Design the intermediate gear of a toy's drive. It takes its motion from a worm and passes it to the output gear. The datum is the gear's own axis, with x = 0 in the plane of the worm.

- Worm: acetal, module 0.5, single start, pitch diameter 5.0, axis 9.0 away.
- Output gear: acetal, module 0.5, 34 teeth with a profile shift of −0.3, 0.15 modules longer than standard and so 17.85 across the tips, axis 11.0 away. It lies from x 2.9 to 6.4, and slides down to x 2.3 when its clutch slips.
- A spring 7.0 across surrounds the output axis below x 2.9.
- The gear turns on a fixed steel pin, 2.0 across, between plastic bosses, 4.0 across, at x −1.35 and 6.95.

The tooth force at the output mesh is 14 N at worst, at about 300 rpm, greased. It should be cheap to tool for 50,000 a year.

The centre distances fix the teeth: (9.0 − 2.5) × 2/0.5 = 26 for the wheel, and 2 × 11.0/0.5 − 34 = 10 for the pinion. Both are moulded in one piece, so no joint carries the torque. PA6 runs well against the two acetal neighbours.

The wheel's teeth are straight, although the worm leads at 5.7 degrees. That lets all teeth and the bore lie in one mould half, at the price of contact slightly off the middle. Its tips reach 7.0 and pass the spring at 0.5.

A pinion of 10 teeth would be undercut, so it is shifted by +0.3. At 14 N on 3.5 mm of tooth, with a form factor of about 0.27, the root sees some 30 MPa. There is 0.9 of material between root and bore.

The pinion fills x 1.2 to 6.8, so the sliding output gear never leaves it. The 2.1 bore guides the gear over its whole length. A ring-shaped recess thins the wheel's middle to 1.4.

The model, in CadQuery:

```python
"""Compound gear. Worm wheel and pinion in one, guided by the axle along its whole length. The model's z is the brief's x.

The wheel's teeth are straight, as toy gears are, and leave one half of the mould whole; the worm bears on them 0.7 off their middle."""

import math
import cadquery as cq

MODULE, PRESSURE_ANGLE = 0.5, 20
WHEEL_TEETH = 26
WORM_THINNING = 0.1
PINION_TEETH = 10
SHIFT = 0.3
PINION_THINNING = 0.02
LONGER = 0.15
LEAD = math.pi * MODULE
AXLE_D = 2.0
AXLE_BOSS_D = 4.0
AXLE_PLAY = 0.1
WHEEL_FACE = 2.4
PINION_END = 6.8
WEB_D, WEB_DEPTH = 9.0, 1.0


def teeth(count, shift, thinning, addendum=1.0, dedendum=1.25):
    """An involute gear's outline, with a tooth on +x."""
    pitch, pressure = MODULE * count / 2, math.radians(PRESSURE_ANGLE)
    base, tip, root = pitch * math.cos(pressure), pitch + MODULE * (addendum + shift), pitch - MODULE * (dedendum - shift)
    involute = lambda a: math.tan(a) - a
    half = (LEAD / 2 + 2 * shift * MODULE * math.tan(pressure) - thinning) / (2 * pitch) + involute(pressure)
    start = max(base, root + 0.05)
    flank = [(r, half - involute(math.acos(base / r))) for r in (start + (tip - start) * f for f in (0, 0.15, 0.4, 0.7, 1))]
    spot = lambda r, a: (r * math.cos(a), r * math.sin(a))
    step, foot = 2 * math.pi / count, flank[0][1] + 0.06 / root
    sketch = cq.Workplane("XY").moveTo(*spot(root, -foot))
    for a in (k * step for k in range(count)):
        rising = [spot(r, a - t) for r, t in flank]
        falling = [spot(r, a + t) for r, t in reversed(flank)]
        sketch = (
            sketch.lineTo(*rising[0])
            .spline(rising[1:], includeCurrent=True)
            .threePointArc(spot(tip, a), falling[0])
            .spline(falling[1:], includeCurrent=True)
            .lineTo(*spot(root, a + foot))
            .threePointArc(spot(root, a + step / 2), spot(root, a + step - foot))
        )
    return sketch.close()


wheel = teeth(WHEEL_TEETH, 0, WORM_THINNING).extrude(WHEEL_FACE / 2, both=True)
pinion = (
    teeth(PINION_TEETH, SHIFT, PINION_THINNING, dedendum=1.25 + LONGER)
    .extrude(PINION_END - WHEEL_FACE / 2)
    .translate((0, 0, WHEEL_FACE / 2))
)
web = (
    cq.Workplane("XY", origin=(0, 0, -WHEEL_FACE / 2))
    .circle(WEB_D / 2)
    .circle(AXLE_BOSS_D / 2 + 0.2)
    .extrude(WEB_DEPTH)
)

bore, low = (AXLE_D + AXLE_PLAY) / 2, -WHEEL_FACE / 2
axle_hole = (
    cq.Workplane("XZ")
    .polyline([(0, low), (bore + 0.3, low), (bore, low + 0.3), (bore, PINION_END - 0.3), (bore + 0.3, PINION_END), (0, PINION_END)])
    .close()
    .revolve(360, (0, 0), (0, 1))
)

result = wheel.union(pinion).cut(web).cut(axle_hole)
```
